- Third of four reductions in a model-car steering servo, turning at about 120 rpm. Heights in mm from this gear's underside.
- Runs on a fixed, hardened 3 mm pin. The gear below ends at −0.1; the roof's thrust face is at 14.25.
- Driven by a bronze pinion 13 mm away, at 9.3 to 14: 10 teeth, module 0.5, 20°, shifted +0.4. The hub below that pinion is 8 mm across and ends at 9.3.
- Drives a plastic wheel 16.5 mm away on the opposite side, at 0 to 9.5: 23 teeth, module 1, 25°, unshifted, 25 mm over the tips. Its shaft above is 11 mm across.
- Tooth forces at stall are 88 N in and 170 N out, both pushing the gear the same way.
- No service after the first greasing; 50,000 a year.

The two centre distances fix the teeth: 42 of module 0.5 for the wheel and 10 of module 1 for the pinion. The wheel has to clear the driven gear's top at 9.5 mm, so the pinion is 10 mm long and the 3.8 mm wheel sits above it.

The pinion's teeth run right up to the wheel, where a hob would have no room to run out. Pressing and sintering forms both at once, and 50,000 a year pays for the die. The steps all face along the press stroke.

Sintered steel also holds oil in its pores, so the gear is its own bearing. The bore is sized to 3.03 mm by pressing the sintered gear over a polished core rod, before the oil goes in; a reamer would smear the pores shut. With 258 N on 13.4 mm of bore between the chamfers, the pressure is 258 / (3 × 13.4) = 6.4 MPa.

A 7 mm hub stands 0.2 mm proud to take the thrust, and a 0.8 mm dish lightens the wheel.

The part in build123d (millimetres):

```python
"""Third gear."""

import math
from collections import namedtuple
from build123d import *

LEAD_IN = 0.3
Stage = namedtuple("Stage", "module pinion wheel angle pinion_addendum wheel_addendum shift pinion_thin wheel_thin")
STAGE_3 = Stage(0.5, 10, 42, 20, 0.95, 0.95, 0.4, 0.04, 0.04)  # 88 N: bronze 136 MPa, steel 171
STAGE_4 = Stage(1, 10, 23, 25, 1, 1, 0, 0.12, -0.06)  # 170 N: steel 76 MPa, plastic 56
DEDENDUM = 1.25
RUN_PLAY = 0.03
MIDDLE_PIN_D = 3
HUB_STEP = 0.2
GEAR_3_H = 14
GEAR_3_FACE = 3.8
GEAR_3_DISH, GEAR_3_HUB_D, GEAR_3_RIM_D = 0.8, 7, 15.6
MIDDLE_BORE = MIDDLE_PIN_D + RUN_PLAY
UP = (Align.CENTER, Align.CENTER, Align.MIN)


def above(z, x=0):
    """A sketch plane that looks up."""
    return Plane((x, 0, z), x_dir=(1, 0, 0), z_dir=(0, 0, 1))


def below(z, x=0):
    """A sketch plane that looks down."""
    return Plane((x, 0, z), x_dir=(1, 0, 0), z_dir=(0, 0, -1))


def discs(plane, d, places=((0, 0),)):
    with BuildSketch(plane) as sketch:
        with Locations(*places):
            Circle(d / 2)
    return sketch.sketch


def lead_ins(plane, d, places=((0, 0),), size=LEAD_IN):
    """Cutters for the chamfered mouths of holes that run into the plane's normal."""
    with BuildPart() as cutter:
        with Locations(plane), Locations(*places):
            Cone(d / 2 + size, d / 2 - size, 2 * size, align=UP)
    return cutter.part


def polar(r, angle):
    return r * math.cos(angle), r * math.sin(angle)


def tip_radius(stage, teeth, shift):
    addendum = stage.pinion_addendum if teeth == stage.pinion else stage.wheel_addendum
    return stage.module * (teeth / 2 + addendum + shift)


def gear_outline(plane, stage, teeth, shift, thin, turn=0):
    """Involute teeth whose fully rounded roots run tangent into the flanks; the first tooth lies at the angle turn."""
    alpha, step = math.radians(stage.angle), 2 * math.pi / teeth
    base, tip = stage.module * teeth / 2 * math.cos(alpha), tip_radius(stage, teeth, shift)
    root = stage.module * (teeth / 2 + shift - DEDENDUM)
    involute = lambda a: math.tan(a) - a
    half = lambda r: (math.pi / 2 + 2 * shift * math.tan(alpha) - thin) / teeth + involute(alpha) - involute(math.acos(base / r))
    root_r = 0
    for _ in range(20):  # the largest circle that lies in the gap, on the root circle
        centre = max(base, root + root_r)
        root_r = base * (step / 2 - half(centre))
    foot = math.hypot(base, max(0, math.sqrt(centre ** 2 - base ** 2) - root_r))
    radii = [foot + (tip - foot) * f for f in (0, 0.15, 0.4, 0.7, 1)]
    with BuildSketch(plane) as sketch:
        with BuildLine():
            for k in range(teeth):
                a = math.radians(turn) + k * step
                Spline([polar(r, a - half(r)) for r in radii])
                ThreePointArc(polar(tip, a - half(tip)), polar(tip, a), polar(tip, a + half(tip)))
                Spline([polar(r, a + half(r)) for r in reversed(radii)])
                ThreePointArc(polar(foot, a + half(foot)), polar(root, a + step / 2), polar(foot, a + step - half(foot)))
        make_face()
    return sketch.sketch


def pinion_outline(plane, stage, turn=0):
    return gear_outline(plane, stage, stage.pinion, stage.shift, stage.pinion_thin, turn)


def wheel_outline(plane, stage, relief=0):
    return gear_outline(plane, stage, stage.wheel, -stage.shift - relief, stage.wheel_thin)


bore = MIDDLE_BORE

wheel_top = GEAR_3_H - HUB_STEP
with BuildPart() as gear:
    extrude(pinion_outline(above(0), STAGE_4, 180 / STAGE_4.pinion), wheel_top - GEAR_3_FACE)
    extrude(wheel_outline(above(wheel_top - GEAR_3_FACE), STAGE_3), GEAR_3_FACE)
    extrude(discs(below(wheel_top), GEAR_3_RIM_D), GEAR_3_DISH, taper=12, mode=Mode.SUBTRACT)
    extrude(discs(above(wheel_top - GEAR_3_DISH), GEAR_3_HUB_D), GEAR_3_DISH + HUB_STEP, taper=12)
    extrude(discs(above(0), bore), GEAR_3_H, mode=Mode.SUBTRACT)
    for plane in (above(0), below(GEAR_3_H)):
        add(lead_ins(plane, MIDDLE_BORE), mode=Mode.SUBTRACT)

result = gear.part
```
